A steel gear with a 1.6 mm bore has to spin on this fixed shaft inside a greased hobby servo. From the shaft's lower end, a plastic tower grips it up to 2.45 mm, the gear's bore runs from there to 6.85, and a brass seat in the removable cover takes it from 7.05 up to a closed end at 8.55; the holes in tower and seat will be made to suit. At stall the gear's pinion pushes sideways with 65 N at 5.85 mm, and its wheel with 19 N the opposite way, 0.8 mm below the lower end. Production is 30,000 servos a year, with one such shaft in each.

The gear's bore sets the diameter: 1.585 mm leaves 0.015 mm of play for grease without letting the meshes wander. Moments about the tower's mouth put about 61 N on the cover's seat. Taken 1.2 mm away, at the middle of the pinion's mesh, that bends the pin with 74 N mm, or 74 / 0.39 mm³ = 190 MPa.

Hardened 100Cr6 carries that easily, and its hard surface resists wear from the steel bore. The blank is cropped from wire, hardened and ground to size.

At 8.4 mm long the pin stops 0.15 mm short of the seat's closed end, so it can't hold the cover off. Both ends have 0.3 mm chamfers, one for the press into the tower and one to find the seat when the cover goes on.

CAD program (CadQuery, mm):

```python
"""Outer pin."""

import cadquery as cq

UPPER_SEAM = 23.5
BORE_D = 1.6
PIN_PLAY = 0.015
END_PLAY = 0.2
PIN_D, PIN_CHAMFER, PIN_END_PLAY = BORE_D - PIN_PLAY, 0.3, 0.15
SEAT_L = 1.5
SEAT_PROUD = 0.2
WHEEL_1_W, PINION_1_W = 1, 2
WHEEL_3_W, PINION_3_W = 2, 4.65
GEAR_1_Z = UPPER_SEAM + SEAT_PROUD
GEAR_3_Z = GEAR_1_Z + WHEEL_1_W + PINION_1_W
GEAR_TOP_Z = GEAR_3_Z + PINION_3_W + WHEEL_3_W
COVER_SEAT_Z = GEAR_TOP_Z + END_PLAY
TOWER_ROOF_Z = 26.5
PIN_TOP_Z = COVER_SEAT_Z + SEAT_L - PIN_END_PLAY
OUTER_PIN_L = PIN_TOP_Z - TOWER_ROOF_Z

result = (
    cq.Workplane("XY")
    .circle(PIN_D / 2)
    .extrude(OUTER_PIN_L)
    .edges("%CIRCLE")
    .chamfer(PIN_CHAMFER)
)
```
